Behind the main belt drive of an embroidery machine there is a gap through which a hand could reach the belts. Close it with something that comes off without disturbing the main guard.

Measure to the left from the right face of the 12 mm thick bearing plate, and up from the table. The plate's rear edge is the mounting face. It has M4 threads 6 mm from the datum, at heights of 30 and 100 mm.
- The main guard's side wall has its inner face at 118.5 mm.
- A beam starts 10 mm behind the mounting face; its underside is 125 mm up.
- An idler pulley runs from 66 to 96 mm, 85 mm up. It comes within 6 mm of the mounting face, on the inside. From it the belt runs up past the beam's underside, 7 to 11 mm inside that face.

A hand may push with 50 N and must not press the guard into the idler. One per machine, 60 a year.

There is only one edge to fix to, so the guard is a flat sheet held like a flag by two M4 screws. Removing those frees it, and the main guard stays on.

It is 117 mm wide, which ends 1.5 mm from the main guard's wall. It stands from 1 to 145 mm above the table, so it overlaps the beam by 20 mm and no hand gets over the top. It passes 7 mm in front of the beam, and from that slot the belt is about 30 mm away: 20 mm up and some 10 mm forward. ISO 13857 asks for 20 mm between a slot of 6 to 8 mm and the danger. This is why the sheet is 3 mm thick. One of 1.5 mm would leave a slot of 8.5 mm, and from 8 to 10 mm the standard asks for 80 mm.

For the push alone, 1.5 mm would do. The sheet stands out 105 mm from the plate. At 1.5 mm, 50 N on the free edge bends it 50 × 105³/(3 × 210,000 × 40.5) = 2.3 mm, and less at the idler, which is 6 mm away. At 3 mm it bends 0.3 mm, which keeps the slot under 8 mm.

DC01 sheet is laser-cut, with 3 mm corners and two 4.5 mm holes, then powder-coated. It needs no bend.

CAD program (FreeCAD, mm):

```python
"""Rear guard, in the machine's own measures.

x = -1780 is the bearing plate's right face, and x falls to the left; y = 845 is the table, and y runs up; z = 1.5 lies on the mounting face.
"""

import FreeCAD as App
import Part
from FreeCAD import Vector

CLEAR = {3: 3.4, 4: 4.5, 5: 5.5, 6: 6.6, 8: 9, 10: 11}  # ISO 273 clearance holes
DRIVE_X = -1792
DRIVE_T = 12
GUARD_X = (-1900, -1630)
GUARD_Z = (846, 1120)
REAR_GUARD_SCREWS = (875, 945)


def block(x0, x1, y0, y1, z0, z1, r=0):
    box = Part.makeBox(x1 - x0, y1 - y0, z1 - z0, Vector(x0, y0, z0))
    if r:
        upright = [e for e in box.Edges if abs(e.CenterOfMass.z - (z0 + z1) / 2) < 0.01]
        box = box.makeFillet(r, upright)
    return box


def holes(d, depth, points):
    return [Part.makeCylinder(d / 2, depth, Vector(*p)) for p in points]


guard = block(GUARD_X[0] + 3, DRIVE_X + DRIVE_T, GUARD_Z[0], 990, -1.5, 1.5, r=3)  # 3 mm thick, to leave a slot of only 7 mm before the beam
guard = guard.cut(holes(CLEAR[4], 3, [(DRIVE_X + DRIVE_T / 2, h, -1.5) for h in REAR_GUARD_SCREWS]))

result = guard
Part.show(result)
```
